Design the trailing carriage of a two-carriage axis. It supports half a load plate and, at the end of travel, meets two buffers with its outer end face, at up to 17 kN. x from its middle, outer end positive; z from the module's base.

- A 32 mm screw passes freely on z 56.
- Two runner blocks, 48 wide, at y ±65, tops at z 69, M6 on 35 × 35; one sets the line. Up to 6.9 kN each. Grease ports on top at x 36.
- Nipples on both sides must sit at x −7, z 78; either one must feed both blocks.
- Load plate at z 100, y ±65: M8 at x ±30, 8 mm pin at 0. Its ribs pass 18 mm slots.
- At y ±65: link bars on z 85.5, with 8 mm bushes round M4 screws at x −48; strip clamps on z 89.5, M4 at x 48.
- Walls at y ±92, floor at z 18; the roof is at z 95 over the screw and comes down to 86.5 over the deck. Buffers at y ±42.5, z 73, 20 across.
- Length 120; 800 a year.

Greasing shapes this part. The nipples are at x −7 and the ports at x 36, so a 6.25 mm channel runs right across at z 78, just above the screw passage, and a 5 mm channel is drilled 67 mm deep from the outer end over each block to meet it. From there a 2 mm hole drops to each port. M6 set screws close the drilled ends. Because the cross channel is continuous, either nipple serves both blocks.

The body is sawn from a 6061-T6 extrusion and machined from five sides: top, underside, both flanks and the outer end. Its 35 mm passage clears the screw by 1.5 mm all round. The deck is 14.5 mm thick, and the 15 mm ribs stand directly over the runner blocks.

One block has a stop face; the other has 0.5 mm of side room. The buffers strike the end face of deck and belly, though about a seventh of each overhangs below the deck. That thrust arrives through the link bushes, seated 10 mm deep so that they stay upright.

The model, in CadQuery:

```python
"""Idle carriage. Its cross channel runs right through, above the screw, so that either nipple feeds both blocks."""

import cadquery as cq

AXIS_Z = 56  # ball screw
TRACK_Y = 65  # rails, ribs, slots and strips
SLOT_W = 18
LEAD_IN = 0.5  # mouths of bores
DIE_R = 0.5  # half the radius of the extrusion's rounded corners
PITCH = {4: 0.7, 5: 0.8, 6: 1.0, 8: 1.25}
CORE = {4: 3.3, 5: 4.2, 6: 5.0, 8: 6.8}
CLEAR = {4: 4.5, 5: 5.5, 6: 6.6, 8: 9.0}
SEAT_Z = 33
GREASE_X = 102
GREASE_Z = 78
PRESS = 0.03
REAM_STOCK = 0.2
RUNNER_W = 48
RUNNER_H = 36
RUNNER_L = 58
RUNNER_HOLES = 35
RETURN_L = 14
FEED_X, FEED_D = (RUNNER_L + RETURN_L) / 2, 2  # a block's grease port, on top of its outer cap
M6_SINK_D = 11
CARRIAGE_PITCH, PAD_L, PAD_Z, RIB_W = 175, 79.5, 100, 15
PAD_SCREW_X, PIN_D = 30, 8  # M8 and 8 H7 for the load
PAD_THREAD, PIN_DEPTH = 15, 10
CARRIAGE_L, DECK_Y, DECK_TOP, HUMP_Z, BELLY_R, PASSAGE_D = 120, 89, 83.5, 89, 33, 35
DECK_Z, STOP_Y, STOP_H = SEAT_Z + RUNNER_H, TRACK_Y - RUNNER_W / 2, 6  # seats of the runner blocks
RUNNER_PLAY, RUNNER_SINK = 0.5, 6.5  # only the far block lies on a stop face; the near one has this room
STEP_SCREW_X = 48  # a clamp lies on a step at a pad's outer end, and a link bar at its inner end
STEP_Z, STEP_THREAD, LINK_Z = 89.5, 8.2, 85.5
NIPPLE_D = 6.35
NIPPLE_L = 5.5
NIPPLE_SINK_D = 8.2
NIPPLE_SINK = 2
NUT_NIPPLE_X = -FEED_X
IDLE_NIPPLE_X = NUT_NIPPLE_X + 2 * GREASE_X - CARRIAGE_PITCH  # all four nipples face the holes in the walls at once
CHANNEL_D = 6.25
BRANCH_Z, BRANCH_L, BRANCH_THREAD = 74.5, CARRIAGE_L / 2 - IDLE_NIPPLE_X, 8  # from the idle carriage's cross channel to its feeds
BUSH_D = 8
BUSH_SEAT = 10  # its depth in the carriage, which keeps it upright
SIGNS = (-1, 1)


def mirrored(half):
    """A whole outline from its right half, which runs from the bottom to the top."""
    return [*half, *[(-u, v) for u, v in reversed(half)]]


def drill_depth(size, thread):
    return round(thread + 3 * PITCH[size], 1)


RUNNER_SCREWS = [(x * RUNNER_HOLES / 2, s * TRACK_Y + y * RUNNER_HOLES / 2) for s in SIGNS for x in SIGNS for y in SIGNS]


def level(z):
    return cq.Workplane("XY", origin=(0, 0, z))


def on_ribs(*xs):
    return [(x, s * TRACK_Y) for s in SIGNS for x in xs]


def rounded(edge):
    """Whether the die rounds this long edge of the extrusion."""
    c = edge.Center()
    return abs(c.y) < STOP_Y - 1 or (abs(c.y) > DECK_Y - 1 and c.z > DECK_Z + 1)


# The extrusion of both carriages
flat, rib = 14, RIB_W / 2
half = [
    (flat, AXIS_Z - BELLY_R), (BELLY_R, AXIS_Z - flat), (BELLY_R, DECK_Z - STOP_H - (STOP_Y - BELLY_R)),
    (STOP_Y, DECK_Z - STOP_H), (STOP_Y, DECK_Z), (DECK_Y, DECK_Z), (DECK_Y, DECK_TOP),
    (TRACK_Y + rib, DECK_TOP), (TRACK_Y + rib, PAD_Z), (TRACK_Y - rib, PAD_Z), (TRACK_Y - rib, DECK_TOP),
    (2 * flat, DECK_TOP), (flat, HUMP_Z),
]
passage = cq.Workplane("YZ").center(0, AXIS_Z).circle(PASSAGE_D / 2).extrude(CARRIAGE_L / 2, both=True)
body = (
    cq.Workplane("YZ")
    .polyline(mirrored(half)).close()
    .extrude(CARRIAGE_L / 2, both=True)
    .edges("|X").filter(rounded).fillet(2 * DIE_R)
    .cut(passage)
)

# Room beside the near block
body = (
    body.copyWorkplane(level(DECK_Z))
    .pushPoints([(0, -STOP_Y)]).rect(CARRIAGE_L, 2 * RUNNER_PLAY).cutBlind(-2 * STOP_H)
)

# Steps for the strip clamps, with their screws
body = (
    body.copyWorkplane(level(STEP_Z))
    .pushPoints(on_ribs((PAD_L + CARRIAGE_L) / 2)).rect(CARRIAGE_L, SLOT_W).cutBlind(PAD_Z - LINK_Z)
    .pushPoints(on_ribs(STEP_SCREW_X)).cboreHole(CORE[4], 4, STEP_THREAD, drill_depth(4, STEP_THREAD))
)

# Steps for the link bars, with reamed seats for their bushes
mouth = cq.Solid.makeCone(BUSH_D / 2 + 0.3, BUSH_D / 2, 0.3, dir=cq.Vector(0, 0, -1))
body = (
    body.copyWorkplane(level(LINK_Z))
    .pushPoints(on_ribs(-(PAD_L + CARRIAGE_L) / 2)).rect(CARRIAGE_L, SLOT_W).cutBlind(PAD_Z - LINK_Z)
    .pushPoints(on_ribs(-STEP_SCREW_X)).cboreHole(BUSH_D - REAM_STOCK, BUSH_D - PRESS, BUSH_SEAT, BUSH_SEAT + 0.5)
    .pushPoints(on_ribs(-STEP_SCREW_X)).cutEach(lambda loc: mouth.moved(loc), True)
    .pushPoints(on_ribs(-STEP_SCREW_X)).hole(4, LINK_Z - DECK_Z)
)

# Screws and pins for the load
body = (
    body.copyWorkplane(level(PAD_Z))
    .pushPoints(on_ribs(-PAD_SCREW_X, PAD_SCREW_X)).cboreHole(CORE[8], 8, PAD_THREAD, drill_depth(8, PAD_THREAD))
    .pushPoints(on_ribs(0)).hole(PIN_D - REAM_STOCK, PIN_DEPTH + 1)
    .pushPoints(on_ribs(0)).cskHole(PIN_D, PIN_D + 2 * LEAD_IN, 90, PIN_DEPTH)
)

# Screws of the runner blocks
body = (
    body.copyWorkplane(level(DECK_TOP))
    .pushPoints(RUNNER_SCREWS).cboreHole(CLEAR[6], M6_SINK_D, RUNNER_SINK, DECK_TOP - DECK_Z)
)

# Nipples, and the cross channel between them
for s in SIGNS:
    side = cq.Plane(origin=(IDLE_NIPPLE_X, s * DECK_Y, GREASE_Z), xDir=(1, 0, 0), normal=(0, s, 0))
    body = (
        body.copyWorkplane(cq.Workplane(side))
        .pushPoints([(0, 0)]).cboreHole(NIPPLE_D, NIPPLE_SINK_D, NIPPLE_SINK, NIPPLE_SINK + NIPPLE_L + 1)
    )
body = body.pushPoints([(0, 0)]).hole(CHANNEL_D, 2 * DECK_Y)

# Feeds of the blocks
body = (
    body.copyWorkplane(level(BRANCH_Z + 2))
    .pushPoints(on_ribs(FEED_X)).hole(FEED_D, BRANCH_Z + 2 - DECK_Z)
)

BRANCHES = [(s * TRACK_Y, BRANCH_Z) for s in SIGNS]
drill_point = cq.Solid.makeCone(
    CORE[6] / 2, 0, 0.18 * CORE[6], pnt=cq.Vector(0, 0, -BRANCH_L), dir=cq.Vector(0, 0, -1)
)
body = (
    body.copyWorkplane(cq.Workplane("YZ", origin=(CARRIAGE_L / 2, 0, 0)))
    .pushPoints(BRANCHES).cboreHole(CORE[6], 6, BRANCH_THREAD, BRANCH_L)
    .pushPoints(BRANCHES).cutEach(lambda loc: drill_point.moved(loc), True)
)

result = body
```
